This is the battery cover of a toy robot for children from 8. It may open only with a screwdriver, and its screw must stay with it (EN IEC 62115). Datum: wheel axis on the middle plane, y to the tail, z up.

The cover completes a box 35.8 wide with 6.6 mm rounded edges, which ends at y 10.9 and z 23.75. The shells' edge runs at z 17.2, rising 0.6 degrees outward. In front it slopes from y −38.9 up to y −42.1 at z 22. Beyond it, the shells' roof has its inner face at z 21.2 at y −43.9. Three AAA cells reach z 22.1.

The screw is an M2 × 10 with a 3.5 head. Its shank is waisted to 1.5 for 6.5 mm, then threaded for 3.5. It stands at y 8.6 over a nut from z 10.9 to 12.5. A plastic tower supports the cover there at z 17.3. Yearly need: 50,000.

One screw is enough if the front holds itself. Two tongues, each 4 wide, slip under the shells' roof with less than 0.1 to spare, and the screw pulls down the rear.

The cover is moulded in ABS with a 1.4 wall. That puts the ceiling at z 22.25, just clear of the thickest cells. A gap of 0.12 along the seam lets it drop in.

The screw's head sits at z 19.3, in a notch 4 wide with a wall of its own. From there the thread spans z 12.8 to 9.3 and fills the whole nut. Under the head is a hole of only 1.7, 1.2 long. The M2 thread cuts its way through once. After that the 1.5 waist turns freely, and the thread can't drop back out. Below this land the solid tower takes the clamping force, so the cover doesn't bend.

The part in FreeCAD (millimetres):

```python
"""Lid."""

import math

import FreeCAD as App
import Part
from FreeCAD import Vector

DRAFT = 0.6
WALL = 1.4
REAR = 15.5
BOX_FRONT, BOX_REAR, BOX_Z, BOX_HEIGHT, BOX_SIDE, BOX_R = -47.5, 10.9, 16.8, 13.9, 17.9, 6.6
SEAM_Z, SEAM_GAP = 17.2, 0.12
SEAM_FOOT, SEAM_HEAD, SEAM_KNEE = -38.9, -42.1, 22.0
LID_SCREW_Y = 8.6
LID_SEAT = 19.3
NOTCH_W = 4.0
NOTCH_WALL = 1.0
KEEPER_D = 1.7
KEEPER_L = 1.2
TONGUE_X, TONGUE_W = 5.3, 4.0
TONGUE = [(-38.5, 22.8), (-38.5, 21.0), (-42.1, 20.9), (-43.9, 20.2), (-43.9, 21.1), (-42.6, 21.85), (-41.9, 22.0), (-41.9, 22.8)]
CLEAR_D = 2.2


def outline(corners, x):
    """A closed outline through corners (y, z), at x."""
    points = [Vector(x, y, z) for y, z in corners]
    return Part.makePolygon(points + points[:1])


def lid_zone(gap=0.0):
    """What lies above the lid's seam, on the left; the seam rises outward by the draft."""
    top, end = BOX_Z + BOX_HEIGHT, REAR + 5
    low = SEAM_Z + gap
    lean = math.atan2(SEAM_FOOT - SEAM_HEAD, SEAM_KNEE - low)
    sections = []
    for x in (0, BOX_SIDE + 1):
        rise = x * math.tan(math.radians(DRAFT))
        foot = SEAM_FOOT + gap + rise * math.tan(math.pi / 4 - lean / 2)
        head = SEAM_HEAD + gap + rise
        knee = SEAM_KNEE + rise * math.tan(lean / 2)
        sections.append(outline([(foot, low + rise), (end, low + rise), (end, top), (head, top), (head, knee)], x))
    return Part.makeLoft(sections, True, True)


def lid_body(inset=0.0):
    width = 2 * (BOX_SIDE - inset)
    length = BOX_REAR - BOX_FRONT - 0.2 - 2 * inset
    height = BOX_HEIGHT - 0.2 - 2 * inset
    corner = Vector(-width / 2, (BOX_FRONT + BOX_REAR - length) / 2, BOX_Z - height / 2)
    body = Part.makeBox(width, length, height, corner)
    return body.makeFillet(BOX_R - inset, body.Edges)


def lid_space():
    zone = lid_zone(SEAM_GAP)
    return zone.fuse(zone.mirror(Vector(0, 0, 0), Vector(1, 0, 0))).removeSplitter()


def slot(width, top, bottom, taper=1):
    """A slot from the screw to the rear, narrowing downward from top to bottom."""
    front, rear = LID_SCREW_Y, LID_SCREW_Y + 2 * NOTCH_W
    sections = []
    for z in (top, bottom):
        r = width / 2 - (top - z) * math.tan(math.radians(taper))
        a, b = Vector(-r, front, z), Vector(r, front, z)
        c, d = Vector(r, rear, z), Vector(-r, rear, z)
        sections.append(Part.Wire([
            Part.Arc(a, Vector(0, front - r, z), b).toShape(),
            Part.LineSegment(b, c).toShape(),
            Part.Arc(c, Vector(0, rear + r, z), d).toShape(),
            Part.LineSegment(d, a).toShape(),
        ]))
    return Part.makeLoft(sections, True, True)


notch = BOX_Z + BOX_HEIGHT / 2
lid = lid_body().cut(lid_body(WALL))
# Wall round the screw's notch
wall = slot(NOTCH_W + 2 * NOTCH_WALL, notch, BOX_Z).common(lid_body(WALL / 2))
lid = lid.fuse(wall).removeSplitter()
lid = lid.common(lid_space())
lid = lid.cut(slot(NOTCH_W, notch, LID_SEAT))
# The screw's tip cuts its way through a land narrower than its thread; then its waist runs free there, and it can't be lost
land_top = SEAM_Z + SEAM_GAP + KEEPER_L
lid = lid.cut(Part.makeCylinder(KEEPER_D / 2, LID_SEAT - SEAM_Z, Vector(0, LID_SCREW_Y, SEAM_Z)))
lid = lid.cut(Part.makeCone(KEEPER_D / 2, CLEAR_D / 2, LID_SEAT - land_top, Vector(0, LID_SCREW_Y, land_top)))
# Two tongues that hook under the shells' roof
for x in (TONGUE_X, -TONGUE_X):
    tongue = Part.Face(outline(TONGUE, x - TONGUE_W / 2)).extrude(Vector(TONGUE_W, 0, 0))
    lid = lid.fuse(tongue)

result = lid.removeSplitter()
Part.show(result)
```
